A draw-wire encoder at the foot of a lift mast measures the height of the forks. Its wire needs a fixed point on the moving carriage.

Taking the wire's axis as datum:

- The carriage offers a horizontal steel shelf, 8 mm thick, whose edge begins 62 mm away and which runs on for 120 mm. It has M5 threads at 80 and 110 mm, in line with the wire.
- The wire arrives vertically from below, and its end fitting takes a 5.5 mm hole.
- Pull: 20 N at most, always downward.
- The point may sink by no more than 0.2 mm, since that falsifies the reading.
- Dry hall, occasional cleaning. It must come off with a hand tool when the wire is exchanged.

Yearly need: 100.

The wire hangs 62 mm in front of the shelf, so the part is a short cantilever judged by its sag. A strip of S235, 30 wide and 4 thick, bends by 20 × 62³ / (3 × 205,000 × 160) = 0.05 mm under the full pull. The stress is 20 × 62 / 80 = 16 MPa.

It is laser-cut flat, 137 mm long, with corners of R6. Three equal holes of 5.5 serve the wire and two M5 screws. The second screw, 30 mm behind the first, keeps the lug from swinging sideways and dragging the wire out of line. The end reaches 12 mm past the wire's hole. Tumbling takes off the burrs that could fray the wire, and zinc plating suits a small loose piece better than paint.

The part in CadQuery (millimetres):

```python
"""Wire lug."""

import cadquery as cq

WIRE_LUG_SCREWS = [(0, 80), (0, 110)]
PANEL_T = 4


def panel(u0, u1, v0, v1, r):
    return (
        cq.Workplane("XY")
        .center((u0 + u1) / 2, (v0 + v1) / 2)
        .rect(abs(u1 - u0), abs(v1 - v0))
        .extrude(PANEL_T)
        .edges("|Z")
        .fillet(r)
    )


def pierce(body, d, points):
    holes = cq.Workplane("XY").pushPoints(points).circle(d / 2).extrude(PANEL_T)
    return body.cut(holes)


result = pierce(panel(-15, 15, -12, 125, 6), 5.5, [(0, 0), *WIRE_LUG_SCREWS])
```
